Each side of our palletizing station has an optical sensor that looks outward for a pallet. Design what holds it.

Distances are from the station's middle plane and from the floor. The sensor is an M18 barrel with a 23 mm collar and a nut 24 mm across flats; it weighs 45 g. Its axis is level, 58 mm up, and its collar seats 366 mm out. Below it is a steel bar with its top at 12 mm. The bar has two M4 threads 352 mm out, 10 mm to either side of the sensor's axis.

A guide channel encloses the space from 285 to 387 mm out and up to 87 mm high. Pallets knock the guide, and damp from floor cleaning can get in. We build 240 a year.

A light sensor on a bar needs only an angle. I laser-cut it from 2 mm DC01, fold it once and zinc plate it against the damp.

The foot is 23 mm deep and lies on the bar, with two 4.5 mm holes at the M4 threads. The upright rises to 76 mm, and its outer face is at 366 mm, where the sensor's collar seats. An 18.4 mm hole lets the barrel through, and the nut clamps it from behind.

The piece is 36 mm wide. That leaves 8.8 mm of sheet beside the large hole, and the same above it. The screws sit 12 mm behind the upright, so their 7 mm heads stay clear of the bend. They also end well below the nut, so a spanner can turn it.

The model, in OpenSCAD:

```openscad
// Sensor bracket.

$fn = 96;
eps = 0.01;

M4_CLEAR = 4.5;

FOOT_BAR_T = 12;
SENSOR_Z = 58;
SHEET = 2;
WIDTH = 36;

y = 352;
front = y - 9;
back = y + 14;
top = SENSOR_Z + 18;

function arc(centre, r, start, end, steps = $fn / 4) =
    [for (i = [0:steps])
        let (a = start + (end - start) * i / steps)
        centre + r * [cos(a), sin(a)]];

// The section of the sheet, bent at an inside radius of its thickness.
module folded() {
    bend = [back - 2 * SHEET, FOOT_BAR_T + 2 * SHEET];
    polygon(concat(
        [[front, FOOT_BAR_T]],
        arc(bend, 2 * SHEET, -90, 0),
        [[back, top], [back - SHEET, top]],
        arc(bend, SHEET, 0, -90),
        [[front, FOOT_BAR_T + SHEET]]
    ));
}

// Round holes that the laser cuts or the printer leaves.
module pierce(d, depth) {
    translate([0, 0, -eps])
        cylinder(d = d, h = depth + 2 * eps);
}

difference() {
    rotate([90, 0, 90])
        linear_extrude(WIDTH, center = true)
            folded();

    for (side = [1, -1])
        translate([side * 10, y, FOOT_BAR_T])
            pierce(M4_CLEAR, SHEET);

    translate([0, back, SENSOR_Z])
        rotate([90, 0, 0])
            pierce(18.4, SHEET);
}
```
